A thin tube carrying wires ends just above a robot joint's circuit board and turns there at up to 30 rpm, dry. This guide must steady the tube, so that its encoder ring stays centred over a chip on the board, and must keep the wires off the turning end. Heights are in mm above the board. The tube is 12.3 across outside and 10.3 inside, and ends at 10.2. The encoder ring, 34 across, fills the room from 1.3 to 7.1. Posts under the board take three M2.5 × 20 screws at a radius of 23, at 30°, 150° and 270°, and need at least 5 of thread beyond the board's 1.6. The board has two holes of 1.6 at a radius of 19, at 30° and 150°. 9,000 are needed a year.

At 30 rpm the tube's surface moves at only 19 mm/s and hardly presses, so a plain bearing will do. Acetal runs dry on aluminium, and 9,000 a year pay for a mould.

A small bridge stands over the encoder ring: three legs on the screws carry a plate 2.5 thick, whose top at 13 leaves the screws 5.4 of thread. A barrel hangs from the plate down to 7.2, just above the ring. Moulding alone wouldn't hold the fit, so the barrel is bored afterwards to 12.35, which leaves 0.025 of play a side.

Two pegs enter the board's holes. Before the screws are tightened, the tube thus centres guide and board together, and the chip with them.

A lip at 11 closes the bore down to 9.3, less than the tube's own 10.3. The wires therefore touch this fixed, rounded edge of R1.7 and not the tube's turning end.

The part in CadQuery (millimetres):

```python
"""Small tube guide."""

import math
import cadquery as cq

CLEAR = {2: 2.4, 2.5: 2.9, 3: 3.4, 4: 4.5, 5: 5.5, 6: 6.6, 8: 9}
UP, DOWN = cq.Vector(0, 0, 1), cq.Vector(0, 0, -1)


def circle(count, r, z, start=0):
    angles = [math.radians(start + 360 * k / count) for k in range(count)]
    return [cq.Vector(r * math.cos(a), r * math.sin(a), z) for a in angles]


def rod(at, along, r, length, r_end):
    return cq.Workplane(obj=cq.Solid.makeCone(r, r_end, length, at, along))


def pad(at, x_dir, length, width, corner, height, flare):
    """A rounded block that stands on a plane and grows by flare a side on its way up."""
    outline = (
        cq.Sketch()
        .rect(length + 2 * flare, width + 2 * flare)
        .vertices()
        .fillet(corner + flare)
    )
    return (
        cq.Workplane(cq.Plane(at + UP * height, x_dir, DOWN))
        .placeSketch(outline)
        .extrude(height, taper=math.degrees(math.atan2(flare, height)))
    )


TUBE, LAND = 12.7 / 2, 6.15
TUBE_WALL = 1.2
POST_R = 23
BOARD_T = 1.6
MAGNET_TRAVEL = 0.8
TUBE_TOP, GUIDE_FOOT, GUIDE_H, GUIDE_T, MOUTH_R = 10.2, 7.2, 13, 2.5, 1.7
GUIDE_PLAY, PEG_R, PEG_D = 0.025, 19, 1.6      # the bored guide on the tube, a side; its pegs in the board

land, throat, lip = LAND + GUIDE_PLAY, TUBE - TUBE_WALL - 0.5, TUBE_TOP + MAGNET_TRAVEL
under = GUIDE_H - GUIDE_T
posts = circle(3, POST_R, 0, 30)
pegs = circle(3, PEG_R, 0, 30)[:2]

guide = cq.Workplane("XY", origin=(0, 0, under)).circle(TUBE + 4).extrude(GUIDE_T)
arm = (
    cq.Workplane("XY", origin=(POST_R / 2, 0, under))
    .slot2D(POST_R + 6.4, 6.4)
    .extrude(GUIDE_T)
)
for angle in (30, 150, 270):
    guide = guide.union(arm.rotate((0, 0, 0), (0, 0, 1), angle))

for p in posts:
    guide = guide.union(rod(p, UP, 2.7, under, 2.9))
for p in pegs:
    guide = guide.union(pad(p + p.normalized(), p, 4.2, 2, 0.6, under, 0.15))
    guide = guide.union(rod(p, DOWN, PEG_D / 2, BOARD_T - 0.2, PEG_D / 2 - 0.05))
for p in posts:
    guide = guide.cut(rod(p, UP, CLEAR[2.5] / 2 + 0.15, GUIDE_H, CLEAR[2.5] / 2))

guide = guide.union(rod(UP * GUIDE_FOOT, UP, TUBE + 1.9, under - GUIDE_FOOT, TUBE + 2))
bore = (
    cq.Workplane("XZ")
    .polyline([
        (0, GUIDE_FOOT),
        (land + 0.3, GUIDE_FOOT),
        (land, GUIDE_FOOT + 0.3),
        (land, lip),
        (throat, lip),
        (throat, GUIDE_H),
        (0, GUIDE_H),
    ])
    .close()
    .revolve(360, (0, 0, 0), (0, 1, 0))
)
guide = guide.cut(bore)
guide = (
    guide.faces(">Z")
    .edges("%CIRCLE")
    .filter(lambda edge: abs(edge.radius() - throat) < 0.01)
    .fillet(MOUTH_R)
)

result = guide
```
